Base of the welded frame inside a robot mower's plastic tub. Plan positions in mm from under the rear axle's middle; nose toward −y.
- It lies on the tub's flat floor. Room: x ±157 at y −796, ±185 at −735, ±340 from −560 to −325, ±224 from −250 to −80. The floor curves up to the walls with a radius of 11, so it is flat only to x ±214 along that last stretch, and to y −786 at the nose.
- M6 screws come up through the tub at 0/−578, 0/−420, ±113/−766, ±179/−680, ±235/−316, ±195/−229, ±195/−130.
- Motor cans, 90 across, pass at 0/−680 and ±235/−420 and shift 5 forward in mid-travel. Round each, twelve M4 screws on a 158 circle, the first at 45°, pull a bellows against the tub.
- Welded on top: two 5 mm rails, inner faces at x ±95.5; 10 mm bulkhead, y −789 to −779; 4 mm cross wall, y −97 to −93; side plates, x ±212 to ±217.
- The wheels' push of 480 N passes along it.
- 400 a year; the whole machine must stay light.

Everything stands on this plate, so its main task is to put the other plates in the right place. I cut it by laser from 4 mm 5052-H32, which welds well and resists damp.

Slots for 40 mm tabs locate four of the plates before welding: three for each rail and two each for the bulkhead and cross wall, with 0.1 mm of play a side. The bulkhead's two are notches, since the plate ends 3 mm behind its front face. They don't stop it from sliding forward, so it must be clamped back against them for welding.

Four millimetres gives the 36 M4 bellows screws nearly six threads, so they need no nuts. The twelve M6 points get 8.7 mm holes for self-clinching nuts, because the screws come from below and nobody can hold a nut inside. These holes are drilled.

The can openings are 108 mm. That leaves 9 mm round a can, and about 4 mm when it shifts forward.

Windows between the rails and outside them take out metal that carries little.

CAD program (CadQuery, mm):

```python
"""Floor plate."""

import math
import cadquery as cq

SIDES = (1, -1)
CLINCH = {5: (6.4, 8.7, 2), 6: (8.7, 11, 4)}  # self-clinching nuts: hole, body, height
PLAY = 0.1
FLOOR_SCREWS = [(0, -578), (113, -766), (179, -680), (235, -316), (195, -229), (195, -130), (0, -420)]
WELL_D = 108
FLOOR_T = 4
PLATE_T = 5
WALL_T = 4
BULKHEAD_T = 10
BULKHEAD_Y = -789
CROSS_WALL_Y = -97
FLOOR_PLAN = [(142, BULKHEAD_Y + 3, 10), (165, -715, 60), (325, -565, 60), (325, -330, 50), (214, -262, 30), (214, -86, 4)]
FLOOR_WINDOWS = [((0, -500), 150, 110), ((0, -258), 150, 270), *[((s * x, y), w, l) for x, y, w, l in ((145, -250, 56, 230), (190, -567, 130, 105)) for s in SIDES]]  # middle, width, length
END_FLOAT, SHIM_T, BUSH_FLANGE = 1, 2.5, 1  # between each rail and the link beside it, which lifts the cutting deck
LINK_X, LINK_T = 83, 8
TAB = 40
RAIL_TABS = (-690, -420, -150)
WALL_TABS = (-50, 50)
RAIL_X = LINK_X + LINK_T + END_FLOAT + SHIM_T + BUSH_FLANGE
HEADS = [(0, -680), (235, -420), (-235, -420)]
BOOT_CIRCLE = 79
RING_SCREWS = 12  # close enough to press the bellows' flange against the tub all round


def polar(r, count, turn=0):
    return [(r * math.cos(a), r * math.sin(a)) for a in (math.radians(turn + 360 * k / count) for k in range(count))]


def both(points):
    """A half outline or pattern with its mirror image about x = 0."""
    return [*points, *[(-p[0], *p[1:]) for p in reversed(points) if p[0]]]


RING_HOLES = polar(BOOT_CIRCLE, RING_SCREWS, 45)
BOOT_SCREWS = [(x + u, y + v) for x, y in HEADS for u, v in RING_HOLES]

floor = cq.Workplane("XY").polyline([p[:2] for p in both(FLOOR_PLAN)]).close().extrude(FLOOR_T)
for x, y, r in FLOOR_PLAN:
    floor = (
        floor.edges("|Z")
        .filter(lambda e: math.dist((abs(e.Center().x), e.Center().y), (x, y)) < 0.1)
        .fillet(r)
    )

for (x, y), w, l in FLOOR_WINDOWS:
    floor = floor.cut(cq.Workplane("XY", origin=(x, y, 0)).rect(w, l).extrude(FLOOR_T).edges("|Z").fillet(25))

rail_slots = [(s * (RAIL_X + PLATE_T / 2), y) for s in SIDES for y in RAIL_TABS]
floor = (
    floor.faces(">Z")
    .workplane(origin=(0, 0, 0))
    .pushPoints(HEADS)
    .hole(WELL_D)
    .pushPoints(both(FLOOR_SCREWS))
    .hole(CLINCH[6][0])
    .pushPoints(BOOT_SCREWS)
    .hole(4)
    .pushPoints(rail_slots)
    .rect(PLATE_T + 2 * PLAY, TAB + 2 * PLAY)
    .cutThruAll()
)
for y, t in ((CROSS_WALL_Y, WALL_T), (BULKHEAD_Y, BULKHEAD_T)):
    floor = floor.cut(
        cq.Workplane("XY")
        .pushPoints([(x, y + t / 2) for x in WALL_TABS])
        .rect(TAB + 2 * PLAY, t + 2 * PLAY)
        .extrude(FLOOR_T)
    )

result = floor
```
